On our pressure paint tank each lid clamp is an eye bolt that swings on a pin between two steel ears. Please design that pin. Measured from the middle of the clamp, the ears run from 10 to 14 mm on each side, with 10.3 mm holes. The bolt's eye is 18 mm wide, centred, with a 10.2 mm hole. The bolt pulls square to the pin with 5.3 kN in service and 8 kN in the water test, and nothing may bend for good. It swings by hand through about half a turn whenever the lid is opened. The pin must not work its way out, yet a worn bolt should be replaceable with hand tools. Paint mist and solvent reach it. Four per tank makes 4,800 a year.

Bending decides the material. With the ears' reactions 12 mm from the middle and the eye's load spread over 18 mm, the moment in the water test is 4,000 N × (12 − 4.5) mm = 30 N m. On a 10 mm pin that is 306 MPa. Mild steel at 235 MPa would stay bent, so I use 42CrMo4. Double shear is only 51 MPa.

The 10 mm diameter leaves 0.2 mm of play in the eye and 0.3 mm in the ears, so the bolt swings freely under some paint.

The pin is a plain turned piece, 35 mm long, with a groove near each end for a standard clip that pushes on from the side. The grooves are 7 mm in diameter and start 14.6 mm from the middle, 0.6 mm outside the ears, where the pin carries no bending. Both ends have 0.5 mm chamfers to help it into the holes.

The part in OpenSCAD (millimetres):

```openscad
// Pivot pin.

$fn = 96;

// grooves for DIN 6799 clips
d = 10;
long = 35;
groove = 7;
width = 0.95;
at = 14.6;

chamfer = 0.5;
eps = 0.01;

module pin() {
    hull() {
        cylinder(d = d, h = long - 2 * chamfer, center = true);
        cylinder(d = d - 2 * chamfer, h = long, center = true);
    }
}

module ring() {
    translate([0, 0, at])
        difference() {
            cylinder(r = d, h = width);
            translate([0, 0, -eps])
                cylinder(d = groove, h = width + 2 * eps);
        }
}

difference() {
    pin();
    ring();
    mirror([0, 0, 1]) ring();
}
```
